Background: two ball bearings in a fixed hollow shaft are preloaded by a wave spring, and this part closes the shaft's end over that spring.

- The shaft has a 47 mm bore and a 60 mm outside. Four M3 holes stand in its end face at 26.75 mm radius.
- The last bearing lies 2 mm inside the end face. Its outer ring takes the spring; its inner ring, 38.8 mm across, turns with a 35 mm shaft that runs on through.
- The spring is 42 mm inside, 46.5 mm outside, and gives 150 N when 1 mm high.
- A turning hub begins 7 mm beyond the end face and overlaps the M3 screws' heads.
- A frame with a 60 mm bore is slid on to the shaft after this part is fitted.
- 300 a year, in air at room temperature.

Only 150 N presses on this ring, 38 N a screw, so aluminium 6061 turned and parted from bar is ample.

A 1 mm spigot reaches into the bore. With the bearing 2 mm inside the end face, that leaves exactly the 1 mm at which the spring gives its 150 N, and the flange against the end face sets it without adjustment. At 46.9 mm across, the spigot centres itself in the 47 mm bore.

The flange is 3 mm thick. With 3 mm screw heads on it the stack is 6 mm high, 1 mm short of the turning hub. Its outside is 59.5 mm, just under the shaft's 60, so the frame slides over it. The 41 mm hole clears the turning inner ring by 1.1 mm all round and still backs the spring.

The model, in OpenSCAD:

```openscad
/*
Bearing retainer. It stands on its spigot's face at z = 0; the shaft's end face comes at z = 1, and the turning hub lies above.
Sizes named _Z are places along the shaft, on a scale that has its end face at 96.5.
*/

$fn = 192;
eps = 0.01;

EDGE = 0.3;
CLEAR_3 = 3.4;
MAIN_BEARING = [35, 47, 7];  // 6807
WAVE_T = 1;
CLAMP_SEAT_D = 60;
OUTER_END_Z = 96.5;
MAIN_BEARING_Z = [36, 87.5];
RETAINER_T = 3;
RETAINER_SCREW_R = 26.75;
MAIN_WAVE_Z = MAIN_BEARING_Z[1] + MAIN_BEARING[2];

RETAINER_START_Z = MAIN_WAVE_Z + WAVE_T;
SPIGOT_R = (MAIN_BEARING[1] - 0.1) / 2;
FLANGE_R = (CLAMP_SEAT_D - 0.5) / 2;
BORE_R = 41 / 2;

flange_z = OUTER_END_Z - RETAINER_START_Z;
top_z = flange_z + RETAINER_T;


// The turned blank, with the edges broken.
module blank() {
    rotate_extrude()
        polygon([
            // outside
            [SPIGOT_R - EDGE, 0],
            [SPIGOT_R, EDGE],
            [SPIGOT_R, flange_z],
            [FLANGE_R - EDGE, flange_z],
            [FLANGE_R, flange_z + EDGE],
            [FLANGE_R, top_z - EDGE],
            [FLANGE_R - EDGE, top_z],
            // inside
            [BORE_R + EDGE, top_z],
            [BORE_R, top_z - EDGE],
            [BORE_R, EDGE],
            [BORE_R + EDGE, 0]
        ]);
}


module screw_holes() {
    for (angle = [45 : 90 : 315])
        rotate([0, 0, angle])
            translate([RETAINER_SCREW_R, 0, flange_z - eps])
                cylinder(d = CLEAR_3, h = RETAINER_T + 2 * eps);
}


difference() {
    blank();
    screw_holes();
}
```
